The frame joins everything in a 53 g toy quadcopter. Datum: centre of its underside, Z up, mm.

- Motors: four 7 mm cans, axes 40 out on ±X and ±Y, front faces at Z 6; two 0.7 leads each. Seen from above, the ±X pair turns anticlockwise, the ±Y pair clockwise.
- Feet: 9.7 bores rise round the motors to Z 0, with side windows 2.2 wide, tops at Z -2.45.
- Flight board: underside Z 5, screws (±12.3, ±12.3); its motor sockets, 4.2 wide and 6.7 out on each axis, take their plugs from below; battery plug 5 x 2.5 at (5.2, 12.4).
- Dome base: screws (-5, 7), (7, -5) at Z 19.
- Belly: screws (±15.8, 11.4), (-15.8, -11.4), (15.8, -13) at Z -6.4; button stem 2 across at (16.4, 16.4).
- Battery: 25.2 wide (X) x 44.8, pushed up from below until it stops against the frame at Z 0; the frame covers its charging socket, 8 x 3 at (-5, 18).
- Foam disc: 46 ducts round the motors; 2.8 holes 29.5 from each motor axis, 50 degrees either side of outward.

Screws: 1.4 x 4 tapping. Each rotor lifts 0.22 N. Make 100,000 a year.

Ten screw points, four motors and the foam must share one datum, so this is one ABS injection moulding on a 1 mm plate.

Arms 3.9 mm wide and 4.6 mm deep run out to the motors. Each forks round its plug into two ribs of 1.1 x 4.6 mm, where thrust gives 0.22 N x 36 mm / 7.8 mm³ = 1 MPa. A channel under each arm takes the leads; paired ribs close to 1.3 mm and pinch the two 0.7 mm wires.

Each motor socket has a 7.4 mm bore with five ribs at 6.9 mm, which crush on the can, and a 1 mm lip above that takes the thrust. Two barbs outside hold the foot; their 45 degree backs let it be pushed off again.

Struts 1.3 mm wide end in hollow 3.2 mm pegs, tight in the foam's 2.8 mm holes, each with a barb on its far side. Arms, struts, bosses and pegs are drafted for a two-part mould. The central sprue is drilled out at 3 mm.

The part in CadQuery (millimetres):

```python
"""Frame."""

import math
import cadquery as cq

ROTOR_R = 40  # four rotor axes, evenly spaced round the centre line
WALL = 1
ROOT_R = 0.3  # inside corners of the mouldings
LEAD_IN = 0.3
DRAFT = 1
SEAT_DRAFT = 0.5
PLAY = 0.25  # a side, between mouldings that move
FIT = 0.1  # a side, between mouldings that locate each other
DUCT_D = 46
SCREW_L = 4
PILOT_D = 1.1
CLEAR_D = 1.6
BOSS_D = 3.2
MOTOR_D = 7
MOTOR_FACE = 6  # front face above the frame's underside
ARM_W = 3.9
ARM_H, ARM_FLARE = 4.6, 2  # depth, and the radius with which an arm leaves the plate
CHANNEL_W, CHANNEL_H, CHANNEL_OPEN = 1.6, 3.5, 12.2  # lead channel under each arm
PINCH_RS, PINCH_GAP, PINCH_D = (21, 30), 1.3, 1.4  # pairs of ribs in the channel grip the two leads
PLUG_WINDOW_W, FORK_R, FORK_END, RIB_W = 5.2, 9.2, 11.6, 1.1  # each arm forks at full depth round its motor's plug and runs on into the opposite arm
SOCKET_D, SOCKET_DROP = 9.4, 4.5
BORE_D, GRIP_D, LIP_HOLE_D = 7.4, 6.9, 5  # ribbed seat of the 7 mm can
GRIP_RIBS, GRIP_ANGLE, GRIP_BAND, GRIP_LEAD = 5, 24, 2.8, 1.5
BARB_W, BARB_OUT, BARB_Z = 1.8, 0.45, -2.9  # hold the foot; their backs slope at 45 degrees, so that a thumb pushes it off
STRUT_W, STRUT_ANGLE = 1.3, 50
STRUT_H = 3
PEG_R, PEG_D, PEG_H, PEG_CORE_D, PEG_TIP = 29.5, 3.2, 9, 1.3, 1.2  # each strut ends in a hollow peg in the foam
PEG_BARB_Z, PEG_BARB_OUT = 5, 0.8
ROOF_L = 39.6  # the plate covers the battery's charging socket
VENT_R, TIP_VENT_R, VENT_D = 9.8, 25, 5  # lighten the plate
SPRUE_HOLE_D = 3  # the sprue in the middle of the plate is drilled out
BOARD_SCREW_XY = 12.3
PILLARS, PILLAR_D, PILLAR_H = [(-5, 7), (7, -5)], 3.5, 19  # carry the dome base; they stand off its centre
BELLY_SCREW_X, BELLY_SCREW_Y, BELLY_BOSS_L = 15.8, 11.4, 6.4
BELLY_SCREW_SHIFT = 1.6  # one boss stands out of line, so that the belly fits one way only
PIP_D = 1.2
PIP_H = 0.25
PIP_PITCH = 1.6
ARM_PIP_R = 31
PACK_W = 25.2
NOTCH_X = 5.2
POWER_AT = (NOTCH_X, 12.4)
POWER_W = 5
POWER_T = 2.5
BOWL_R = 30
BAY_WALL = 1.1
DUCT_MARGIN = 0.2  # the plate stays this far outside the ducts, but for the arms and the roof over the battery; the battery is longer than the island, so its ends lie under two ducts
BUTTON_XY = 16.4
STEM_D = 2
BOARD_Z = 5
DUCT_R = DUCT_D / 2
BAY_W = PACK_W + 2 * PLAY
BOARD_SCREWS = [(x * BOARD_SCREW_XY, y * BOARD_SCREW_XY) for x in (-1, 1) for y in (-1, 1)]
BELLY_SCREWS = [(x * BELLY_SCREW_X, y * BELLY_SCREW_Y - (BELLY_SCREW_SHIFT if (x, y) == (1, -1) else 0)) for x in (-1, 1) for y in (-1, 1)]
QUARTERS = (0, 90, 180, 270)  # right, rear, left, front


def lean(height, angle=DRAFT):
    """How far a drafted wall leans over that height."""
    return height * math.tan(math.radians(angle))


def cones(bottom, top, height, places, z=0):
    """Upright cones at those places, from height z up, by their radii."""
    cone = cq.Solid.makeCone(bottom, top, height)
    return cq.Workplane("XY", origin=(0, 0, z)).pushPoints(places).eachpoint(lambda loc: cone.moved(loc), True)


def around(body, count=4):
    """Copies of a body, evenly spaced round the Z axis."""
    return body.newObject([body.val().rotate((0, 0, 0), (0, 0, 1), k * 360 / count) for k in range(count)])


def sector(base, inner, outer, angle, inset=0):
    """Draw a piece of a ring, centred on +X, with its outline moved inwards by the inset."""
    inner, outer = inner + inset, outer - inset

    def corner(radius, side):
        turn = side * (math.radians(angle / 2) - math.asin(inset / radius))
        return radius * math.cos(turn), radius * math.sin(turn)

    return (
        base.moveTo(*corner(inner, -1))
        .lineTo(*corner(outer, -1))
        .threePointArc((outer, 0), corner(outer, 1))
        .lineTo(*corner(inner, 1))
        .threePointArc((inner, 0), corner(inner, -1))
        .close()
    )


def island(radius, margin):
    """The four-pointed shape between the ducts."""
    ducts = cq.Workplane("XY").polarArray(ROTOR_R, 0, 360, 4).circle(DUCT_R + margin).extrude(WALL)
    return cq.Workplane("XY").circle(radius).extrude(WALL).cut(ducts)


def pip_radii(first, hand):
    """One pip marks the anticlockwise hand (1), two the clockwise (-1)."""
    return [first + k * PIP_PITCH for k in range(1 if hand > 0 else 2)]


def roots(part, places, z):
    """The circles in which bosses at those places meet a plate's face at height z."""
    circles = [edge for edge in part.edges("%CIRCLE").vals() if edge.IsClosed()]
    return [max((edge for edge in circles if (edge.Center() - cq.Vector(*at, z)).Length < FIT), key=lambda edge: edge.radius()) for at in places]


def motor_seat():
    """The socket that holds a motor, about the motor's axis."""
    outer, top = SOCKET_D / 2, MOTOR_FACE + WALL
    seat = (
        cq.Workplane("XZ")
        .polyline([(0, -SOCKET_DROP), (outer - lean(SOCKET_DROP), -SOCKET_DROP), (outer, 0), (outer - lean(top, SEAT_DRAFT), top), (0, top)])
        .close()
        .revolve(360, (0, 0, 0), (0, 1, 0))
        .edges(">Z")
        .fillet(WALL)
    )
    # two barbs for the foot
    root, tip = outer - 2 * FIT, outer + BARB_OUT
    barb = [(root, -SOCKET_DROP), (tip, BARB_Z - LEAD_IN), (tip, BARB_Z), (root, BARB_Z + tip - root)]
    barbs = cq.Workplane("YZ").polyline(barb + [(-y, z) for y, z in reversed(barb)]).close().extrude(BARB_W / 2, both=True)
    # bore, and the lip that takes the thrust
    mouth, depth = BORE_D / 2, MOTOR_FACE + SOCKET_DROP
    bore = (
        cq.Workplane("XZ")
        .polyline([(0, -SOCKET_DROP), (mouth, -SOCKET_DROP), (mouth - lean(depth, SEAT_DRAFT), MOTOR_FACE), (LIP_HOLE_D / 2, MOTOR_FACE), (LIP_HOLE_D / 2, top), (0, top)])
        .close()
        .revolve(360, (0, 0, 0), (0, 1, 0))
    )
    seat = seat.union(barbs).cut(bore)
    # crush ribs, straight in a band at the can's front and drafted behind it, and a lead-in
    size = (GRIP_D / 2, mouth + WALL / 2, GRIP_ANGLE)
    behind = depth - GRIP_BAND
    drafted = sector(cq.Workplane("XY", origin=(0, 0, -SOCKET_DROP)), *size, inset=lean(behind, SEAT_DRAFT))
    drafted = sector(drafted.workplane(offset=behind), *size).loft(ruled=True)
    straight = sector(cq.Workplane("XY", origin=(0, 0, MOTOR_FACE - GRIP_BAND)), *size).extrude(GRIP_BAND)
    return (
        seat.union(around(drafted, GRIP_RIBS))
        .union(around(straight, GRIP_RIBS))
        .cut(cones(mouth + FIT, GRIP_D / 2, GRIP_LEAD, [(0, 0)], -SOCKET_DROP))
    )


def strut():
    """From a motor's socket along +X to its peg, which has a pointed tip and a barb on its far side."""
    start, peg = SOCKET_D / 2 - WALL / 2, PEG_D / 2
    shank = PEG_H - PEG_TIP
    back, tip = peg + FIT, peg + PEG_BARB_OUT
    at = [(PEG_R, 0)]
    barb = (
        cq.Workplane("XZ", origin=(PEG_R, 0, 0))
        .polyline([(0, 0), (back - lean(PEG_BARB_Z, SEAT_DRAFT), 0), (back, PEG_BARB_Z), (tip, PEG_BARB_Z), (tip, PEG_BARB_Z + LEAD_IN), (peg - LEAD_IN, shank), (0, shank)])
        .close()
        .extrude(WALL / 2, both=True)
    )
    return (
        cq.Workplane("XY")
        .center((start + PEG_R) / 2, 0)
        .rect(PEG_R - start, STRUT_W)
        .extrude(STRUT_H, taper=DRAFT)
        .union(cones(peg, peg - lean(shank, SEAT_DRAFT), shank, at))
        .union(cones(peg - lean(shank, SEAT_DRAFT), peg / 2, PEG_TIP, at, shank))
        .union(barb)
        .cut(cones(PEG_CORE_D / 2, PEG_CORE_D / 2 - lean(shank, SEAT_DRAFT), shank, at))
    )


def plug_windows():
    """Where the motor sockets of the flight board look down through the frame; each narrows into its arm's channel."""
    half, channel = PLUG_WINDOW_W / 2, CHANNEL_W / 2
    side = [(CHANNEL_OPEN, channel), (FORK_END - RIB_W / 2, channel), (FORK_R - RIB_W / 4, half), (half + RIB_W, half)]
    window = cq.Workplane("XY").polyline(side + [(x, -y) for x, y in reversed(side)]).close().extrude(ARM_H, taper=SEAT_DRAFT)
    return around(window)


def lead_channel():
    """The room for a motor's leads under the arm that runs along +X."""
    length = ROTOR_R - FORK_R - MOTOR_D / 3
    pinches = [(r, side * (PINCH_GAP + PINCH_D) / 2) for r in PINCH_RS for side in (-1, 1)]
    return (
        cq.Workplane("XY")
        .center(FORK_R + length / 2, 0)
        .rect(length, CHANNEL_W)
        .extrude(CHANNEL_H, taper=SEAT_DRAFT)
        .cut(cones(PINCH_D / 2 - lean(CHANNEL_H), PINCH_D / 2, CHANNEL_H, pinches))
    )


fork, arm, reach = PLUG_WINDOW_W / 2 + RIB_W, ARM_W / 2, ROTOR_R - SOCKET_D / 2 + WALL * 0.7
arm_l, arm_w = ROTOR_R + DUCT_R / 2, ARM_W - 2 * FIT
frame = (
    island(BOWL_R, DUCT_MARGIN)
    .union(cq.Workplane("XY").rect(BAY_W + 2 * BAY_WALL, ROOF_L).extrude(WALL))
    .union(cq.Workplane("XY").rect(arm_l, arm_w).extrude(WALL))
    .union(cq.Workplane("XY").rect(arm_w, arm_l).extrude(WALL))
    .edges("|Z")
    .filter(lambda e: min(abs(e.Center().x), abs(e.Center().y)) < arm and math.hypot(e.Center().x, e.Center().y) < ROOF_L / 2 + WALL)
    .fillet(ARM_FLARE)
    .cut(cq.Workplane("XY").polarArray(TIP_VENT_R, 135, 360, 2).circle(VENT_D / 2).extrude(WALL))
    .cut(cq.Workplane("XY").polarArray(VENT_R, 45, 360, 2).circle(VENT_D / 2).extrude(WALL))
)

# the cross of four forked arms, with a socket and two struts at each end
outline = [(FORK_R, -fork), (FORK_END, -arm), (reach, -arm), (reach, arm), (FORK_END, arm), (FORK_R, fork), (fork, fork)]
cross = outline + [(-y, x) for x, y in outline] + [(-x, -y) for x, y in outline] + [(y, -x) for x, y in outline]
frame = frame.union(cq.Workplane("XY").polyline(cross).close().extrude(ARM_H, taper=SEAT_DRAFT))
window_top = PLUG_WINDOW_W + 2 * lean(ARM_H, SEAT_DRAFT)
frame = frame.cut(
    cq.Workplane("XY", origin=(0, 0, WALL))
    .rect(PLUG_WINDOW_W, PLUG_WINDOW_W)
    .workplane(offset=ARM_H)
    .rect(window_top, window_top)
    .loft(ruled=True)
)
frame = frame.union(around(motor_seat().translate((ROTOR_R, 0, 0))))
for side in (-1, 1):
    frame = frame.union(around(strut().rotate((0, 0, 0), (0, 0, 1), side * STRUT_ANGLE).translate((ROTOR_R, 0, 0))))
for quarter, hand in zip(QUARTERS, (1, -1, 1, -1)):
    pips = cq.Workplane("XY", origin=(0, 0, ARM_H + PIP_H - PIP_D / 2)).pushPoints([(r, 0) for r in pip_radii(ARM_PIP_R, hand)]).sphere(PIP_D / 2)
    frame = frame.union(pips.rotate((0, 0, 0), (0, 0, 1), quarter))

# bosses for the flight board, the dome base and the belly
frame = (
    frame.union(cones(BOSS_D / 2 + lean(BOARD_Z), BOSS_D / 2, BOARD_Z, BOARD_SCREWS))
    .union(cones(PILLAR_D / 2, PILLAR_D / 2 - lean(PILLAR_H, SEAT_DRAFT), PILLAR_H, PILLARS))
    .cut(cones(CLEAR_D / 2, CLEAR_D / 2 - lean(PILLAR_H - SCREW_L, SEAT_DRAFT), PILLAR_H - SCREW_L, PILLARS))
    .union(cones(BOSS_D / 2 - lean(BELLY_BOSS_L, SEAT_DRAFT), BOSS_D / 2, BELLY_BOSS_L, BELLY_SCREWS, -BELLY_BOSS_L))
    .cut(cones(CLEAR_D / 2 - 2 * FIT, CLEAR_D / 2 - FIT, WALL + BELLY_BOSS_L - SCREW_L, BELLY_SCREWS, SCREW_L - BELLY_BOSS_L))
)
frame = frame.newObject(roots(frame, BOARD_SCREWS, WALL) + roots(frame, BELLY_SCREWS, 0)).fillet(ROOT_R)

# pilot holes
pilot_end, pilot_mouth = PILOT_D / 2 - lean(SCREW_L / 2, SEAT_DRAFT), PILOT_D / 2 + lean(SCREW_L / 2, SEAT_DRAFT)
frame = (
    frame.cut(cones(pilot_end, pilot_mouth, SCREW_L, BOARD_SCREWS, BOARD_Z - SCREW_L))
    .cut(cones(pilot_end, pilot_mouth, SCREW_L, PILLARS, PILLAR_H - SCREW_L))
    .cut(cones(pilot_mouth, pilot_end, SCREW_L, BELLY_SCREWS, -BELLY_BOSS_L))
)

# each motor's leads are laid in from below: up a slit in its socket and along the arm to the plug's window
slit = (
    cq.Workplane("XY", origin=(ROTOR_R - SOCKET_D / 2, 0, -SOCKET_DROP))
    .rect(MOTOR_D / 2 + 2 * lean(SOCKET_DROP), CHANNEL_W + 2 * lean(SOCKET_DROP))
    .extrude(SOCKET_DROP, taper=DRAFT)
)
power = cq.Workplane("XY").center(*POWER_AT).rect(POWER_W + 2 * PLAY, POWER_T + 2 * PLAY).extrude(ARM_H, taper=SEAT_DRAFT)
stem = STEM_D / 2 + PLAY
frame = (
    frame.cut(around(lead_channel()))
    .cut(around(slit))
    .cut(plug_windows())
    .cut(power)
    .cut(cones(stem, stem - lean(ARM_H, SEAT_DRAFT), ARM_H, [(BUTTON_XY, BUTTON_XY)]))
    .cut(cq.Workplane("XY").circle(SPRUE_HOLE_D / 2).extrude(ARM_H))
)

result = frame
```
